- Insulating cover of a twelve-wire push-in block: 450 V, V-0, 100 °C.
- Datum: centre of the mounting face. Two rows of six, pitch 5.15, alike when turned 180°.
- Base: 27.0 x 30.1, top z 10.3. Catches 1.4 wide at each pitch, undersides z 2.95 (ends 3.2), tips x 14.2 (ends 14.05). End lugs 5.8 x 3.15.
- Wires: x 8.3 to 11.1; ferrule collars 4.7, down to z 12.2.
- Busbar: floor top z 4.0, to be held down between wires.
- Spring loops: radius 2.25, 4 wide, centre x 2.8, z 15.0; 60 N upward.
- Buttons: heads 3.6 square at x 4.85, z 22.3 to 24.5, stroke 2.25. Stems 2.4 wide, x 4.6 to 6.6; barb 0.8 wide to x 7.2, top z 11.2.
- Next block: dovetail 2.4 wide, 1.3 proud, z 16.9 to 23.6; groove opposite.
- Adapter: clear x 10.9 to 13.5, to z 2.2.
- 3.5 mm label, 1.5 mm probe.
- 500,000 yearly.

Nearly every neighbour meets this piece, and only a moulding gives all those faces at once. PA6 V0 insulates and is tough enough to spring over the catches. Cores from above form ports and shafts, one from below the hollow, and slides the outside.

Ports 5.3 across at a pitch of 5.15 run into each other, which is harmless at one potential. Below z 12.2 each wire has a funnel to a 2.9 square throat. The wall between a port and a button shaft is 0.6.

Shaft floors at z 20.05 end the buttons' stroke. Lips at z 11.2 hold their barbs, in grooves that flare downward to lead them back.

The roof follows each loop at 0.1 distance and takes load only in a pull. Ribs 2.2 thick reach down to z 4.1, between the wires, and keep the busbar down.

Side walls are 0.7, end walls 0.6. Grooves ease the end catches past the stiff corners, at the price of 0.45 mm walls there.

CAD program (FreeCAD, mm):

```python
"""Housing."""

import FreeCAD as App
import Part
from FreeCAD import Vector
from math import radians, sqrt, tan

WIDTH, LENGTH, HEIGHT = 28.6, 31.5, 24.4
PORTS, PITCH = 6, 5.15
DRAFT, STEP = 0.5, 0.05  # degrees; a small step between faces
PLAY, RUN, GAP = 0.1, 0.15, 0.2  # room a side: mouldings that sit, mouldings that slide or latch, bent metal
ROW = [(k - (PORTS - 1) / 2) * PITCH for k in range(PORTS)]
CLAMPS = [App.Placement(Vector(0, y, 0), App.Rotation(Vector(0, 0, 1), turn))
          for turn in (0, 180) for y in ROW]  # right row, then left
CROWN_X, CROWN_R, EDGE_R, RIM_R = 6.9, 13.5, 0.25, 0.15
CHANNEL_X, CHANNEL_W, CHANNEL_DEEP = 0.7, 3.9, 0.35
SKIRT_Z, SLOT_Z, FOOT_W = 0.5, 2.2, 21.8
RECESS_X, RECESS_Z, RECESS, RECESS_DEEP = 4.95, 20.8, 3.2, 0.4
DETENT_W, DETENT_H, DETENT_OUT = 2.6, 2, 0.23  # the dovetail's play gives 0.18 of it
PANEL_Y, PANEL_Z, PANEL_W, PANEL_H, PANEL_DEEP = 10, 13.1, 5.6, 12.2, 0.05
WINDOW_W, WINDOW_TOP = 1.6, 5.3
SILLS = [3.2] + [2.95] * (PORTS - 2) + [3.2]
PORT_X, PORT_D, CORNER_R = 10.05, 5.3, 1.5
BRIDGE_W, BRIDGE_Z, CUSP_GAP, CUSP_R = 2.7, 19, 2.2, 0.35
TEST_X, TEST_W, TEST_L = -2.35, 2.6, 1.9
TAIL_W, TAIL_FLARE, TAIL_OUT, TAIL_LAND = 2.4, 0.5, 1.3, 0.4
TAIL_TOP, TAIL_Z, TAIL_CHAMFER = 23.6, 18.7, 0.35
TIP_Z, TIP_W, TIP_OUT = 16.9, 1.1, 0.7
ROOM_W, ROOM_L, ROOM_R, DECK_Z, LEAD_IN = 27.2, 30.3, 0.5, 10.5, 0.25
FUNNEL_Z = 12.2  # down to here a port takes the collar of a 2.5 mm2 ferrule, DIN 46228-4, 4.7 across
THROAT_X, THROAT, THROAT_R = 9.75, 2.9, 0.35  # passes gauges A3 (2.8 x 2.4) and B3 (2.7) of IEC 60947-1
GUIDE_X, GUIDE_Z, GUIDE_T, RIB_CHAMFER = 5.7, 9.9, 2, 0.7
SPINE_Z, POCKET_W, POCKET_L, POCKET_Z = 15.4, 4.4, 3.2, 22.8
BAR_T = 1
BAR_Z = 3
CONTACT_X = 11.1
TONGUE_X = 2.5
SPRING_T = 0.45
SPRING_R = 1.8
LEAN = 30  # the back from upright
RUNS = [7.5,  # heel, on the tongue
        2.8]  # back, then the loop
MID_R = SPRING_R + SPRING_T / 2
SEAT = App.Placement(Vector(TONGUE_X + SPRING_T / 2, 0, BAR_Z + STEP), App.Rotation(Vector(0, 1, 0), -90 - LEAN))
BEND = App.Rotation(Vector(0, 1, 0), LEAN).multVec(Vector(RUNS[0], 0, MID_R))  # centre of the bend after the heel
LOOP = SEAT.multVec(BEND + Vector(RUNS[1], 0, -2 * MID_R))
BUTTON_X, BUTTON_Z, HEAD = 4.85, HEIGHT + 0.1, 3.6
NOTCH_W, NOTCH_DEEP, NOTCH_ANGLE = 1.7, 0.45, 50
HEAD_H = 2.2
STROKE = 2.25
STEM_X = 6.6
STEM_W = 2.4
NECK_T = 2
BARB = 0.6
BARB_W = 0.8
LIP_Z = 11.2
STOP_Z = BUTTON_Z - HEAD_H - STROKE
LUG_W = 5.8
LUG_H = 3.15
CATCH_LAND = 0.55


def outline(points):
    """A closed wire through (point, centre) pairs; a centre makes an arc to the next point, None a line."""
    edges = []
    for (start, centre), (end, _) in zip(points, points[1:] + points[:1]):
        if start.isEqual(end, 1e-7):
            continue
        if centre is None:
            edges.append(Part.LineSegment(start, end).toShape())
        else:
            middle = (start - centre + end - centre).normalize() * start.distanceToPoint(centre)
            edges.append(Part.Arc(start, centre + middle, end).toShape())
    return Part.Wire(edges)


def prism(length, *section):
    """A prism along y from (x, z) points; two more numbers are the centre of an arc to the next point."""
    y = -length / 2
    points = [(Vector(p[0], y, p[1]), Vector(p[2], y, p[3]) if len(p) > 2 else None) for p in section]
    return Part.Face(outline(points)).extrude(Vector(0, length, 0))


def rectangle(w, l, r, at):
    """A level rectangle about a point, with corners of radius r."""
    points = []
    for dx, dy in (1, 1), (-1, 1), (-1, -1), (1, -1):
        centre = at + Vector(dx * (w / 2 - r), dy * (l / 2 - r), 0)
        ends = [centre + Vector(dx * r, 0, 0), centre + Vector(0, dy * r, 0)]
        if dx * dy < 0:
            ends.reverse()
        points += [(ends[0], centre), (ends[1], None)]
    return outline(points)


def loft(*wires):
    return Part.makeLoft(list(wires), True, True)


def drafted(w, l, r, at, height, taper=DRAFT):
    """A rectangular block that narrows along its height, up or down."""
    inset = abs(height) * tan(radians(taper))
    return loft(rectangle(w, l, r, at),
                rectangle(w - 2 * inset, l - 2 * inset, r - inset if r else 0, at + Vector(0, 0, height)))


def head_outline(z, play=0):
    """A button's head, with its guide notch toward the middle of the block."""
    half = HEAD / 2 + play
    notch = NOTCH_W / 2 - play * tan(radians(NOTCH_ANGLE / 2))
    floor = notch - NOTCH_DEEP / tan(radians(NOTCH_ANGLE))
    points = [(half, -half), (half, half), (-half, half), (-half, notch), (NOTCH_DEEP - half, floor),
              (NOTCH_DEEP - half, -floor), (-half, -notch), (-half, -half)]
    return Part.makePolygon([Vector(BUTTON_X + x, y, z) for x, y in points + points[:1]])


def dovetail(top, play=0):
    """The pointed dovetail that gangs two blocks; with play, its groove."""
    levels = [(TIP_Z - play, TIP_W, TIP_OUT), (TAIL_Z, TAIL_W, TAIL_OUT)]
    if play:
        levels.append((top, TAIL_W, TAIL_OUT))
    else:
        levels += [(top - TAIL_CHAMFER, TAIL_W, TAIL_OUT),
                   (top, TAIL_W - 2 * TAIL_CHAMFER, TAIL_OUT - TAIL_CHAMFER)]
    # the root reaches past y = 0, into the wall
    tail = loft(*[rectangle(w + 2 * play, out + play + TAIL_LAND, 0, Vector(0, (TAIL_LAND - out - play) / 2, z))
                  for z, w, out in levels])
    neck, flank = TAIL_W / 2 - TAIL_FLARE + play, TAIL_OUT - TAIL_LAND
    side = [(neck + 2 * TAIL_FLARE, -2 * flank), (neck - TAIL_FLARE, flank)]
    points = side + [(-x, y) for x, y in reversed(side)]
    flare = Part.Face(Part.makePolygon([Vector(x, y, 0) for x, y in points + points[:1]]))
    return tail.common(flare.extrude(Vector(0, 0, HEIGHT + 1)))


def housing_room():
    """The housing's hollow: room for the base, and a tunnel for each row of loops above it"""
    cradle, lane = SPRING_R + SPRING_T + PLAY, THROAT_X - THROAT / 2
    roof, rib_w = LOOP.z + cradle, CONTACT_X - RUN - GUIDE_X - PLAY
    spine = LOOP.x - sqrt(cradle**2 - (SPINE_Z - LOOP.z) ** 2)
    between = [y + PITCH / 2 for y in ROW[:-1]]
    room = drafted(ROOM_W, ROOM_L, ROOM_R, Vector(0, 0, 0), POCKET_Z)

    # the roof cradles a loop only while its wire is pulled
    side = [(WIDTH, 0), (WIDTH, DECK_Z), (lane - PLAY, DECK_Z),
            (GUIDE_X + GUIDE_T, GUIDE_Z), (GUIDE_X, GUIDE_Z), (GUIDE_X - PLAY, roof)]
    room = room.common(prism(2 * LENGTH, *side,
                             (LOOP.x, roof, LOOP.x, LOOP.z), (spine, SPINE_Z),
                             (-spine, SPINE_Z, -LOOP.x, LOOP.z), (-LOOP.x, roof),
                             *[(-x, z) for x, z in reversed(side)]))

    # the end walls lead the outer springs in
    lead = drafted(FOOT_W + 2 * SKIRT_Z, ROOM_L + 2 * LEAD_IN, 0, Vector(0, 0, 0), SKIRT_Z, 30)
    # grooves ease the end catches past the stiff corners
    grooves = [drafted(ROOM_W + 2 * LEAD_IN, WINDOW_W + PLAY, RIM_R, Vector(0, y, 0), SILLS[0] + CATCH_LAND)
               for y in (ROW[0], ROW[-1])]
    room = room.multiFuse([lead] + grooves)

    # pointed ribs line the springs up, guide the wires and hold the busbar down
    rib_l, rib_z = PITCH - THROAT - STEP, BAR_Z + BAR_T + PLAY
    sections = []
    for z, chamfer in (DECK_Z, 0), (rib_z + RIB_CHAMFER, 0), (rib_z, RIB_CHAMFER):
        inset = (DECK_Z - z) * tan(radians(DRAFT)) + chamfer
        sections.append(rectangle(rib_w - 2 * inset, rib_l - 2 * inset, 0, Vector(0, 0, z)))
    rib, rib_x = loft(*sections), CONTACT_X - RUN - rib_w / 2
    room = room.cut([rib.translated(Vector(x, y, 0)) for x in (-rib_x, rib_x) for y in between])

    # grooves for the buttons' barbs, flared to lead them back in after a stroke
    barbs = [loft(*[rectangle(2 * (STEM_X + BARB + play), BARB_W + 2 * play, 0, Vector(0, y, z))
                    for z, play in ((GUIDE_Z, RUN + GAP), (LIP_Z, RUN))]) for y in ROW]

    # the top is cored out between the cradles
    deep = POCKET_Z - LOOP.z
    pockets = [drafted(POCKET_W, POCKET_L, CUSP_R, Vector(0, y, LOOP.z), deep) for y in between]
    corner = drafted(POCKET_W / 2, POCKET_L / 2, CUSP_R, Vector(POCKET_W / 4, ROW[0] - POCKET_L / 4, LOOP.z), deep)
    # the test opening keeps its wall
    wall_w, wall_l = TEST_W + LENGTH - ROOM_L, TEST_L + LENGTH - ROOM_L
    wall = drafted(wall_w, wall_l, wall_l / 2, Vector(TEST_X, ROW[0], LOOP.z), deep, -DRAFT)
    pockets[0] = pockets[0].cut(wall)
    return room.multiFuse(barbs + pockets + [corner]).removeSplitter()


def mouth(gap, cusp, z):
    """The outline of a row of ports at a height, with rounded ends and cusps."""
    inset = (HEIGHT - z) * tan(radians(DRAFT))
    port_r, flat = PORT_D / 2, ROOM_L / 2 - ROW[-1]
    # centres of the roundings from their port, and from there to their far ends
    corner = (Vector(sqrt((port_r - CORNER_R) ** 2 - (flat - CORNER_R) ** 2), flat - CORNER_R, 0),
              Vector(0, CORNER_R - inset, 0))
    tip = (Vector(gap / 2 + cusp, sqrt((port_r + cusp) ** 2 - (gap / 2 + cusp) ** 2), 0),
           Vector(-cusp - inset, 0, 0))
    side = []
    for y in ROW:
        port, bends = Vector(0, y, z), []
        for up in (-1, 1):
            out, far = corner if y == up * ROW[-1] else tip
            centre = port + Vector(out.x, up * out.y, 0)
            touch = port + (centre - port).normalize() * (port_r - inset)
            bends.append((centre, touch, centre + Vector(far.x, up * far.y, 0)))
        (low, enter, first), (high, leave, last) = bends
        side += [(first, low), (enter, port), (leave, high), (last, None)]
    other = [(Vector(-p.x, -p.y, z), None if c is None else Vector(-c.x, -c.y, z)) for p, c in side]
    return outline(side + other)


def wire_entries():
    """The right row of round ports, which run into each other down to their funnels; the end walls flatten the outer two."""
    foot = PORT_D - 2 * (HEIGHT - FUNNEL_Z) * tan(radians(DRAFT)) - PLAY
    funnel = loft(rectangle(foot, foot, foot / 2 - STEP, Vector(0, 0, FUNNEL_Z)),
                  rectangle(THROAT, THROAT, THROAT_R, Vector(THROAT_X - PORT_X, 0, DECK_Z)))
    ends = drafted(PORT_D, ROOM_L - PORT_D + foot, CORNER_R, Vector(0, 0, FUNNEL_Z), -FUNNEL_Z)
    funnels = [funnel.translated(Vector(0, y, 0)).common(ends) for y in ROW]
    lower = loft(mouth(CUSP_GAP, RIM_R, BRIDGE_Z), mouth(CUSP_GAP, RIM_R, FUNNEL_Z))
    upper = loft(mouth(BRIDGE_W, CUSP_R, HEIGHT), mouth(BRIDGE_W, CUSP_R, BRIDGE_Z))  # the wider gap takes a bridge
    return lower.multiFuse([upper] + funnels).translated(Vector(PORT_X, 0, 0))


def at_clamps(shape):
    return [shape.transformed(place.toMatrix()) for place in CLAMPS]


eave = HEIGHT - CROWN_R + sqrt(CROWN_R**2 - (WIDTH / 2 - CROWN_X) ** 2)
room, entries = housing_room(), wire_entries()
tail, groove = dovetail(TAIL_TOP), dovetail(HEIGHT, PLAY)

housing = prism(LENGTH, (-WIDTH / 2, 0), (WIDTH / 2, 0),
                (WIDTH / 2, eave, CROWN_X, HEIGHT - CROWN_R), (CROWN_X, HEIGHT),
                (-CROWN_X, HEIGHT, -CROWN_X, HEIGHT - CROWN_R), (-WIDTH / 2, eave))
housing = housing.makeFillet(EDGE_R, [e for e in housing.Edges if e.CenterOfMass.z > 1
                                      and (abs(e.CenterOfMass.y) > 1 or abs(e.CenterOfMass.x) > PORT_X)])
housing = housing.cut(room)

# marking channel, lug cut-outs, adapter slots, skirts
floor_w = CHANNEL_W - 2 * CHANNEL_DEEP / tan(radians(70))
channel = prism(2 * LENGTH, (CHANNEL_X - CHANNEL_W / 2, HEIGHT), (CHANNEL_X - floor_w / 2, HEIGHT - CHANNEL_DEEP),
                (CHANNEL_X + floor_w / 2, HEIGHT - CHANNEL_DEEP), (CHANNEL_X + CHANNEL_W / 2, HEIGHT))
lugs = Part.makeBox(LUG_W + 2 * PLAY, 2 * LENGTH, 2 * (LUG_H + RUN),
                    Vector(-LUG_W / 2 - PLAY, -LENGTH, -LUG_H - RUN))
skirt = prism(2 * LENGTH, (FOOT_W / 2, -SLOT_Z), (WIDTH, -SLOT_Z), (WIDTH, SKIRT_Z),
              (ROOM_W / 2 - STEP, SKIRT_Z), (ROOM_W / 2 - STEP, SLOT_Z), (FOOT_W / 2, SLOT_Z))
housing = housing.cut([channel, lugs, skirt, skirt.mirror(Vector(0, 0, 0), Vector(1, 0, 0))])

housing = housing.cut([entries, entries.rotated(Vector(0, 0, 0), Vector(0, 0, 1), 180)])
crowns = [f for f in housing.Faces if isinstance(f.Surface, Part.Cylinder) and abs(f.Surface.Radius - CROWN_R) < 0.001]
housing = housing.makeFillet(RIM_R, [e for f in crowns for w in f.Wires if not w.isSame(f.OuterWire) for e in w.Edges])

# button shafts; their floors end the stroke
shaft = loft(head_outline(HEIGHT, RUN), head_outline(STOP_Z, RUN - (HEIGHT - STOP_Z) * tan(radians(DRAFT))))
housing = housing.cut(at_clamps(shaft))

# guides, which back each stem right down to its spring
guide = drafted(NECK_T + 2 * RUN, STEM_W + 2 * GAP + STEP, 0, Vector(STEM_X - NECK_T / 2, 0, STOP_Z), GUIDE_Z - STOP_Z)
housing = housing.cut(at_clamps(guide))

# test opening, down to the first spring of the left row
housing = housing.cut(drafted(TEST_W, TEST_L, TEST_L / 2, Vector(TEST_X, ROW[0], HEIGHT), LOOP.z - HEIGHT))

# catch windows
windows = []
for y, sill in zip(ROW, SILLS):
    window = drafted(WINDOW_TOP - sill, WINDOW_W, 0, Vector(0, 0, 0), ROOM_W - WIDTH)
    window = window.rotated(Vector(0, 0, 0), Vector(0, 1, 0), 90)
    window = window.translated(Vector(WIDTH / 2, y, (sill + WINDOW_TOP) / 2))
    windows += [window, window.rotated(Vector(0, 0, 0), Vector(0, 0, 1), 180)]
housing = housing.cut(windows)

# panel for the rating
panel = Part.makeBox(PANEL_DEEP, PANEL_W, PANEL_H,
                     Vector(WIDTH / 2 - PANEL_DEEP, PANEL_Y - PANEL_W / 2, PANEL_Z - PANEL_H / 2))
recesses = [Part.makeBox(RECESS, RECESS_DEEP, RECESS, Vector(x - RECESS / 2, -LENGTH / 2, RECESS_Z - RECESS / 2))
            for x in (-RECESS_X, RECESS_X)]
housing = housing.cut([panel] + recesses)

# detents for the next block's recesses
detents = []
for x in (-RECESS_X, RECESS_X):
    points = [(0, 0), (DETENT_OUT, 2 * DETENT_OUT), (DETENT_OUT, 3 * DETENT_OUT), (0, DETENT_H), (0, 0)]
    profile = Part.makePolygon([Vector(x - DETENT_W / 2, LENGTH / 2 + out, RECESS_Z - RECESS / 2 + up)
                                for out, up in points])
    detents.append(Part.Face(profile).extrude(Vector(DETENT_W, 0, 0)))
housing = housing.multiFuse(detents + [tail.translated(Vector(0, -LENGTH / 2, 0))])
housing = housing.cut(groove.translated(Vector(0, LENGTH / 2, 0)))

result = housing
Part.show(result)
```
